- Job: carries the torque of a servo motor to the large gear that turns a handling arm's column.
- Datum: the motor's flange face; distances run along the shaft.
- Shaft: 35 mm diameter, from a 40 mm shoulder at 5 mm to its end at 79 mm. A key 10 mm wide stands 3 mm proud. The shaft end has an M12 thread.
- Mating gear: 87 straight teeth, module 3, 20° pressure angle, lying between 54 and 80 mm. Its axis is 162 mm from the shaft's.
- The pair needs a little backlash, as the centre distance can't be adjusted.
- The part goes in with the motor, through an 84 mm hole.
- Torque: 28 N m rated, 70 N m peak, in both directions, at up to 2,200 rpm in grease.
- 150 a year.

The centre distance settles the tooth count: 2 × 162 / 3 − 87 = 21. The teeth are 26 mm wide to cover the mating gear, and each is thinned by 0.1 mm for backlash.

Peak tooth force is 70 / 0.0315 = 2,220 N. Bending is mild, 2,220 / (26 × 3 × 0.33) = 86 MPa, but contact pressure reaches about 620 MPa. So I choose 16MnCr5, hobbed and case-hardened, with the bore ground last to remove distortion.

The hub is 54 mm across, just under the 55.5 mm root circle, so the hob runs out freely over it. The keyway is broached right through and leaves about 6.4 mm of metal between its corners and the tooth roots.

The bore runs from the shaft's shoulder to 80 mm, 1 mm past the shaft end. An end washer under an M12 screw therefore clamps the pinion and not the shaft.

The part in FreeCAD (millimetres):

```python
"""Base pinion."""

import math

import FreeCAD as App
import Part
from FreeCAD import Vector

LEAD_IN = 0.8

# An AC servo motor's shaft
SHAFT_SHOULDER = 5
SHAFT = 35
SHAFT_LENGTH = 79
KEY = (10, 3)  # DIN 6885: width, height above the shaft

# A motor's pinion
MODULE = 3
PINION = 21
WIDTH = 26
HUB_D = 54
BACKLASH, KEY_PLAY = 0.1, 0.3


def turned(*profile):
    """Revolves corners (x, level) about the Z axis."""
    points = [Vector(x, 0, level) for x, level in profile]
    face = Part.Face(Part.makePolygon(points + points[:1]))
    return face.revolve(Vector(0, 0, 0), Vector(0, 0, 1), 360)


def gear_outline(module, teeth):
    """Involute teeth of 20 degrees; one points along +x."""
    pitch = module * teeth / 2
    pressure = math.radians(20)
    base, root, tip = pitch * math.cos(pressure), pitch - 1.25 * module, pitch + module

    def flank(radius, middle, hand):
        roll = math.acos(min(base / radius, 1))
        half = (math.pi * module / 2 - BACKLASH) / (2 * pitch) + math.tan(pressure) - pressure - math.tan(roll) + roll
        angle = math.radians(middle) + hand * half
        return Vector(radius * math.cos(angle), radius * math.sin(angle), 0)

    start = max(base, root)
    edges = []
    for k in range(teeth):
        middle = 360 * k / teeth
        rising = [flank(r, middle, -1) for r in (start, pitch, tip)]
        falling = [flank(r, middle, 1) for r in (tip, pitch, start)]
        foot, heel = flank(root, middle, -1), flank(root, middle, 1)
        onward = flank(root, 360 * ((k + 1) % teeth) / teeth, -1)
        if start > root:
            edges.append(Part.LineSegment(foot, rising[0]).toShape())
        edges.append(Part.Arc(*rising).toShape())
        edges.append(Part.LineSegment(rising[-1], falling[0]).toShape())
        edges.append(Part.Arc(*falling).toShape())
        if start > root:
            edges.append(Part.LineSegment(falling[-1], heel).toShape())
        edges.append(Part.LineSegment(heel, onward).toShape())
    return Part.Face(Part.Wire(edges))


end = SHAFT_LENGTH + 1
shoulder = end - WIDTH
hub_r = HUB_D / 2
tip_r = MODULE * (PINION + 2) / 2
bore_r = SHAFT / 2

# The lead-ins of the teeth run on outward until they meet; the gear outline bounds them.
# The profile lies on -x, where there is a gap between teeth.
blank = turned(
    (0, SHAFT_SHOULDER),
    (-(hub_r - LEAD_IN), SHAFT_SHOULDER),
    (-hub_r, SHAFT_SHOULDER + LEAD_IN),
    (-hub_r, shoulder),
    (-(tip_r - LEAD_IN), shoulder),
    (-(tip_r - LEAD_IN + WIDTH / 2), shoulder + WIDTH / 2),
    (-(tip_r - LEAD_IN), end),
    (0, end),
)
pinion = blank.common(gear_outline(MODULE, PINION).extrude(Vector(0, 0, 100)))

# Bore with a lead-in at each end
bore = turned(
    (0, SHAFT_SHOULDER),
    (bore_r + LEAD_IN, SHAFT_SHOULDER),
    (bore_r, SHAFT_SHOULDER + LEAD_IN),
    (bore_r, end - LEAD_IN),
    (bore_r + LEAD_IN, end),
    (0, end),
)
pinion = pinion.cut(bore)

# Keyway
width, height = KEY
keyway = Part.makeBox(bore_r + height + KEY_PLAY, width, 100, Vector(0, -width / 2, 0))
pinion = pinion.cut(keyway)

result = pinion.removeSplitter()
Part.show(result)
```
